The plate closes a welded robot pedestal and carries the robot's base. Datum: the pedestal's centre, x forward.

- It is welded onto a drum 1,144 mm outside with a 10 mm wall, and onto six ribs inside it. They are 10 mm thick, reach 200 mm inward from the wall, and stand at 30°, 90°, 150°, 210°, 270° and 330° from x.
- The base stands on a front foot (x from 346 mm) and two rear feet (x behind -216 mm, y about ±190 to ±322 mm). All must rest in one plane.
- Eight M20 screws of class 10.9, which reach 23 mm below the feet, at (420, ±268), (462, ±205), (-432, ±258) and (-345, ±280).
- Two 16 mm locating pins at (-388, -285) and (445, 240).
- A loop of cables hangs through the middle, up to 270 mm from the centre.
- Overturning moment up to 42,000 N m.
- 150 a year.

Welding pulls a plate out of flat, yet three feet must share one plane. So the plate is flame cut from S235 at 28 mm and welded in first; only then are the seats milled down to 25 mm. There are three: one across the whole front, and two of 272 by 144 mm at the rear. The rest stays as rolled, which saves milling.

The outside is 1,150 mm, 3 mm proud of the drum all round, for the weld. The 560 mm bore passes the cable loop with 10 mm to spare.

The M20 threads go right through, and the screws engage 23 mm of them, 1.15 times their diameter. At 45 mm² of thread per millimetre and 216 MPa in shear that holds 220 kN, more than the 190 kN or so to which such a screw is tightened. Threads and the two reamed 16 mm holes are made after welding too, so their positions hold. Six 8.5 mm holes on a 590 mm circle hold the plate during machining.

The threads at (-432, ±258) stand over two ribs, 7 mm off their middle, so with plain ribs the drill would cut into 6 mm of their 10 mm thickness; the pin hole at (445, 240) passes less than 2 mm from a third rib, where its weld would be. The ribs' designer is therefore asked for a notch in the top edge of all six, 40 mm wide and 25 mm deep, with its middle 58 mm from the drum's wall, cut before the plate is welded in. The drill runs out 19 mm below the plate, and the threads keep 9 mm from the notch's ends. The weld stops at the notch. The model shows the plate alone, without the ribs.

The model, in CadQuery:

```python
"""Top plate."""

import cadquery as cq

STOCK = 3  # on the plate's upper face, for milling the seats
TOP_T = 25
DRUM_D = 1144
TOP_BORE = 560
SOLES_X = (-210, 340)  # the feet stand behind and before these, on seats that are milled into the welded top plate
FOOT_BOLTS = [(x, s * y) for x, y in ((420, 268), (462, 205), (-432, 258), (-345, 280)) for s in (1, -1)]
FOOT_DOWELS = [(-388, -285), (445, 240)]

top_plate_blank = (
    cq.Workplane("XY")
    .circle((DRUM_D + 6) / 2)
    .circle(TOP_BORE / 2)
    .extrude(TOP_T + STOCK)
)

front_seat = (
    cq.Workplane("XY", origin=(0, 0, TOP_T))
    .moveTo(SOLES_X[1] + 130, 0)
    .rect(260, 1000)
    .extrude(STOCK + 1)
    .edges("|Z")
    .fillet(10)
)
rear_seats = (
    cq.Workplane("XY", origin=(0, 0, TOP_T))
    .pushPoints([(SOLES_X[0] - 136, s * 256) for s in (1, -1)])
    .rect(272, 144)
    .extrude(STOCK + 1)
    .edges("|Z")
    .fillet(10)
)

plate = top_plate_blank.cut(front_seat).cut(rear_seats)

# tooling
plate = plate.polarArray((TOP_BORE + 30) / 2, 0, 360, 6).circle(8.5 / 2).cutThruAll()

# feet: two stand over ribs, which need notches there; a dowel's hole passes close beside a third
plate = plate.pushPoints(FOOT_BOLTS).circle(20 / 2).cutThruAll()

# dowels
plate = plate.pushPoints(FOOT_DOWELS).circle(16 / 2).cutThruAll()

result = plate
```
